This part joins a prosthetic leg to the stem of a bone-anchored implant; 1,500 are needed a year. Measured from the stem's lower end, the stem is 16 mm across and 26 mm long, with a slot 5 mm wide and 8 mm deep in its end, open to the rear, and a cross groove 1.2 mm deep in its front at 19 mm up. The leg hangs below: a lined washer, 22 x 38 mm, has its upper face 5.5 mm under the datum, followed by a base with an 18 mm bore from 7 to 12.5 mm under it. An M12 screw from below pulls the base up with 20 kN, through a spring washer and a second lined washer, 18 x 32 x 1.5 mm, that lies against the base's underside. Two 2 mm pins on a 21 mm radius, left and right, stand 2.9 mm above the 38 mm washer's upper face and shear in a fall. A step brings 1.77 kN and up to 217 N·m of bending, a fall 60 N·m of twist. The part sits close to skin, in sweat, and the wearer must not be able to fit it the wrong way round or lose it.

Sweat and skin decide the material: titanium grade 2, turned, then slit and drilled. The socket is 16 mm across in a 34 mm body, which leaves 9 mm of wall round the stem.

A 2.5 mm slit at the front and a 1.5 mm cross cut below it free two jaws, while the rear half stays whole. An M6 screw closes them. Its axis runs 10 mm from the centre, so its shank reaches 1 mm inside the stem's surface, through the groove: even a loose screw keeps the leg on. A 5 mm cross hole at the back takes a pin that enters the stem's slot, so the leg goes on one way only.

The 46 mm flange, 4.5 mm thick, covers the washer and both shear pins. Their holes continue at 1.7 mm through the flange, so a sheared stub can be punched out. A 17.95 mm spigot centres the base, and the M12 thread runs up through it.

CAD program (build123d, mm):

```python
"""Connector hub. z = 0 is the 38 mm lined washer's lower face, 7 mm under the stem's lower end; z points up, and the front is -Y.
THREADS, and the sizes that only it uses, also cover other parts of the leg."""

import math
from build123d import *

FLEXION = 135
CRANK, CRANK_ANGLE = 28, 28


def sin(degrees):
    return math.sin(math.radians(degrees))


def cos(degrees):
    return math.cos(math.radians(degrees))


def tan(degrees):
    return math.tan(math.radians(degrees))


FRAME_BOTTOM = -277


def steps(z, *lengths, edge=0.3, bore=False):
    """The outer line (or the bore) of a turned piece, from z upward through (diameter, up to z, chamfer if not edge).
    Ends and shoulders are chamfered, grooves are not."""
    out, way = [], -1 if bore else 1
    size = [-math.inf, *(way * n[0] for n in lengths), -math.inf]
    groove = lambda k: 0 < k <= len(lengths) and size[k - 1] > size[k] < size[k + 1]
    for k, (d, top, *own) in enumerate(lengths, 1):
        c = own[0] if own else edge
        low, high = (c and size[k] - size[j] > 2 * c and not groove(j) for j in (k - 1, k + 1))
        out += [(d - way * 2 * c, z), (d, z + c)] if low else [(d, z)]
        out += [(d, top - c), (d - way * 2 * c, top)] if high else [(d, top)]
        z = top
    return out


def male(d, pitch, z0, z1):
    return {"male": True, "d": d, "pitch": pitch, "from": [0, 0, z0], "to": [0, 0, z1]}


def female(d, pitch, start, way, depth):
    return {"male": False, "d": d, "pitch": pitch, "from": list(Vector(start)), "to": list(Vector(start) + Vector(way) * depth)}


UP, DOWN, SIDES = (0, 0, 1), (0, 0, -1), (1, -1)
TAP_RUN = 2                             # pitches drilled past a thread
PYRAMID_TOP = 19.5
PYRAMID_FLATS = 17.5
UNDERCUT = 14
SQUARE_Z = -5.5
PYRAMID_SCREWS = [(s * 9, t * 11.4) for s in SIDES for t in SIDES]
GRIP_Z = 15                         # where the four screws bear
GRIP_R = PYRAMID_FLATS / 2 - (PYRAMID_TOP - GRIP_Z) * tan(UNDERCUT)
GRIPS = [Plane((GRIP_R * cos(a), GRIP_R * sin(a), GRIP_Z), z_dir=(cos(a) * cos(UNDERCUT), sin(a) * cos(UNDERCUT), -sin(UNDERCUT)))
         for a in range(0, 360, 90)]
GRIP_HOLES = [female(8, 1.25, p.origin + p.z_dir * 15.5, -p.z_dir, 13.5) for p in GRIPS]
TOP_THREAD = male(36, 1.5, 30, 22)
BASE_RING = 14
BASE_HEIGHT = 20
SLIT = 1.5
SWIVEL_D = 18
LINING = 1.5
BASE_ROOF = BASE_RING + 0.5
FLANGE_D = 46
PILOT_END = BASE_ROOF - BASE_HEIGHT - 1
HUB_TOP, HUB_FLANGE, HUB_D, HUB_SLIT, HUB_JAW_Z, STEM_D, STEM_FLOOR = 33, 6, 34, 2.5, 19, 16, 7
CONNECTOR_HUB = (steps(PILOT_END, (SWIVEL_D - 0.05, LINING), (FLANGE_D, HUB_FLANGE), (HUB_D, HUB_TOP, 1)),
                 steps(PILOT_END, (12, STEM_FLOOR, 0), (STEM_D, HUB_TOP, 0.5), bore=True))
BASE_PINCH, HUB_PINCH = (8, -23.5, 6), (7.5, -10, 26)       # under the heads of the pinch screws; the hub's crosses a groove of the stem
STEM_KEY_D = 5
STEM_KEY_Z = 11.5
SHEAR_R, SHEAR_D, SHEAR_SEAT, SHEAR_PLAY, PUNCH_D = 21, 2, 3, 0.4, 1.7
M6_HEAD = 10.5
M6_HOLE = 6.4
NOSE_R = 30
HUB_R = 12
LUG_R = 8
LOCK_ANGLE, LOCK_SEAT = 155, 15     # the axle's set screw comes in through the nose
LOCK = Vector(0, cos(LOCK_ANGLE), sin(LOCK_ANGLE))
GUARD_SCREW_X = 9
GUARD_SCREW_ANGLE = 158
GUARD_WAY = Vector(0, cos(GUARD_SCREW_ANGLE), sin(GUARD_SCREW_ANGLE))
GUARD_SCREWS = [GUARD_WAY * NOSE_R + (s * GUARD_SCREW_X, 0, 0) for s in SIDES]
FLANK_ANGLE = CRANK_ANGLE - math.degrees(math.acos((HUB_R - LUG_R) / CRANK))       # of the normal to the head's flank
STOP_T = 3.5
STOP_LEVER = 14.5
STOP_SCREW_X = 3.2
STOP_SEAT = Plane(Rot(FLANK_ANGLE - FLEXION + 90, 0, 0) * Pos(0, STOP_LEVER, -HUB_R - STOP_T))
BLOCK_BOTTOM = -16
BLOCK_TOP = 43
BARREL_TOP = 103
VALVE_Y = 21
FILL_Z = BARREL_TOP - 6
FILL_PORT = 0, VALVE_Y, FILL_Z
EYE_LENGTH = 22
ROD_LENGTH, PISTON_HEIGHT = 78, 11
SPRING_Z = -40
SPRING_LENGTH = 52
SERVO_SCREWS = [(s * 18.3, 8.5) for s in SIDES]
PIVOT_SEAT = 34.4
PIVOT_SHOULDER = 29
PIVOT_THREAD = 31
PIVOT_HEAD = PIVOT_SEAT + 1
CASE_TILT = 5
CASE = Plane((0, -33.7, -126), x_dir=(-1, 0, 0), z_dir=(0, cos(CASE_TILT), sin(CASE_TILT)))
CASE_DEPTH = 13.2
CASE_EAR = 54
CASE_EAR_T = 2
CASE_EARS = [(0, CASE_EAR), (6, -CASE_EAR)]
PAD_TILT = 14.5
PAD = Plane((0, 47.2, -180), x_dir=(-1, 0, 0), z_dir=(0, cos(PAD_TILT), -sin(PAD_TILT)))
PAD_SCREW = 23.5
CLAMP_SLIT = 2.5
CLAMP_SEAT = 9
CLAMP_SCREW_Y = 22.5
CLAMP_SCREW_Z = (6.5, 17.5)
CLAMP_SCREWS = [(CLAMP_SEAT, CLAMP_SCREW_Y, FRAME_BOTTOM + z) for z in CLAMP_SCREW_Z]
SEAT_Z = 60
SEAT_SLOPE = 11
HOUSING_FOOT = Plane((0, 0, SEAT_Z), x_dir=(1, 0, 0), z_dir=(0, -sin(SEAT_SLOPE), cos(SEAT_SLOPE)))
ANKLE_BOLT_X = 10.5
ANKLE_BOLT_AT = 23
THREADS = {
    "Connector hub": [female(12, 1.75, (0, 0, PILOT_END), UP, STEM_FLOOR - PILOT_END), female(6, 1, (-HUB_SLIT / 2, *HUB_PINCH[1:]), (-1, 0, 0), 15)],
    "Connector base": [female(36, 1.5, (0, 0, 0), UP, 11.5), female(5, 0.8, (-HUB_SLIT / 2, *BASE_PINCH[1:]), (-1, 0, 0), 12)],
    "Top receiver": [TOP_THREAD, *GRIP_HOLES],
    "Lower receiver": GRIP_HOLES,
    "Pyramid": [female(5, 0.8, (x, y, SQUARE_Z), UP, 7.7) for x, y in PYRAMID_SCREWS],
    "Knee head": [female(5, 0.8, LOCK * LOCK_SEAT, -LOCK, 11.5), *(female(3, 0.5, place, -GUARD_WAY, 8) for place in GUARD_SCREWS)],
    "Shin frame": [*(female(3, 0.5, STOP_SEAT.from_local_coords((s * STOP_SCREW_X, 0)), -STOP_SEAT.z_dir, 7) for s in SIDES),
                   *(female(3, 0.5, CASE.from_local_coords((x, y, CASE_DEPTH - CASE_EAR_T)), -CASE.z_dir, 7) for x, y in CASE_EARS),
                   *(female(3, 0.5, PAD.from_local_coords((0, s * PAD_SCREW, 0)), -PAD.z_dir, 6) for s in SIDES),
                   *(female(5, 0.8, (-CLAMP_SLIT / 2, y, z), (-1, 0, 0), 17) for _, y, z in CLAMP_SCREWS)],
    "Pivot insert": [female(14, 1, (0, 0, PIVOT_HEAD), DOWN, PIVOT_HEAD - PIVOT_THREAD)],
    "Pivot pin": [male(14, 1, PIVOT_SHOULDER, PIVOT_HEAD)],
    "Cylinder": [female(28, 1, (0, 0, BARREL_TOP), DOWN, 9), female(24, 1, (0, 0, BLOCK_BOTTOM), UP, 7), female(5, 0.8, FILL_PORT, DOWN, 8.2),
                 *(female(2.5, 0.45, (x, y, BLOCK_TOP), DOWN, 5) for x, y in SERVO_SCREWS)],
    "Gland": [male(28, 1, 95, 101)],
    "Accumulator cap": [male(24, 1, -10, BLOCK_BOTTOM + 1.5)],
    "Accumulator piston": [female(4, 0.7, (0, 0, SPRING_Z + SPRING_LENGTH), UP, 4.5)],
    "Piston": [female(8, 1, (0, 0, 0), DOWN, PISTON_HEIGHT)],
    "Piston rod": [male(8, 1, -11, -2), male(8, 1, ROD_LENGTH + 10, ROD_LENGTH + 2)],
    "Rod eye": [female(8, 1, (0, 0, -EYE_LENGTH), UP, 11.5)],
    "Shock housing": [female(8, 1.25, HOUSING_FOOT.from_local_coords((s * ANKLE_BOLT_X, ANKLE_BOLT_AT)), HOUSING_FOOT.z_dir, 17) for s in SIDES],
}


def half_section(outside, inside=()):
    """The sketch of a turned piece from its outer and inner lines (diameter, z), both listed upward.
    A third number makes the way up to that point an arc about this height: on the axis, or on the diameter that a fourth gives."""
    inside, edges = inside or [(0, outside[0][1]), (0, outside[-1][1])], []
    at = lambda p: Vector(p[0] / 2, 0, p[1])
    for line in (outside, inside):
        for a, b in zip(line, line[1:]):
            if len(b) > 2:
                centre = Vector(sum(b[3:]) / 2, 0, b[2])
                edges.append(Edge.make_three_point_arc(at(a), centre + (at(a) + at(b) - centre * 2).normalized() * (at(a) - centre).length, at(b)))
            else:
                edges.append(Edge.make_line(at(a), at(b)))
    return Face(Wire(edges + [Edge.make_line(at(outside[k]), at(inside[k])) for k in (0, -1)]))


def rod(d, start, way, length):
    return Solid.make_cylinder(d / 2, length, Plane(start, z_dir=way))


def tapped(hole):
    """A tapped hole with the drilled depth under its thread."""
    start, way = Vector(hole["from"]), Vector(hole["to"]) - Vector(hole["from"])
    return rod(hole["d"], start, way, way.length) + rod(hole["d"] - hole["pitch"], start, way, way.length + TAP_RUN * hole["pitch"])


def pinch_hole(seat, thread, head, hole):
    """Counterbore, clearance hole and thread of a screw across a slit."""
    return [rod(head, seat, (1, 0, 0), 30), rod(hole, seat, (-1, 0, 0), seat[0]), tapped(thread)]


with BuildPart() as hub:
    revolve(half_section(*CONNECTOR_HUB), Axis.Z)
    with Locations((0, 0, HUB_JAW_Z)):
        Box(HUB_SLIT, HUB_D, HUB_TOP, align=(Align.CENTER, Align.MAX, Align.MIN), mode=Mode.SUBTRACT)
        Box(2 * HUB_D, HUB_D, SLIT, align=(Align.CENTER, Align.MAX, Align.MAX), mode=Mode.SUBTRACT)       # frees the jaws
    add(pinch_hole(HUB_PINCH, THREADS["Connector hub"][1], M6_HEAD, M6_HOLE), mode=Mode.SUBTRACT)
    add(rod(STEM_KEY_D, (0, 0, STEM_KEY_Z), (0, 1, 0), HUB_D / 2 + 1), mode=Mode.SUBTRACT)
    with Locations(Pos(0, 0, LINING) * Rot(180, 0, 0)), GridLocations(2 * SHEAR_R, 0, 2, 1):
        CounterBoreHole(PUNCH_D / 2, SHEAR_D / 2, SHEAR_SEAT + SHEAR_PLAY)

result = hub.part
```
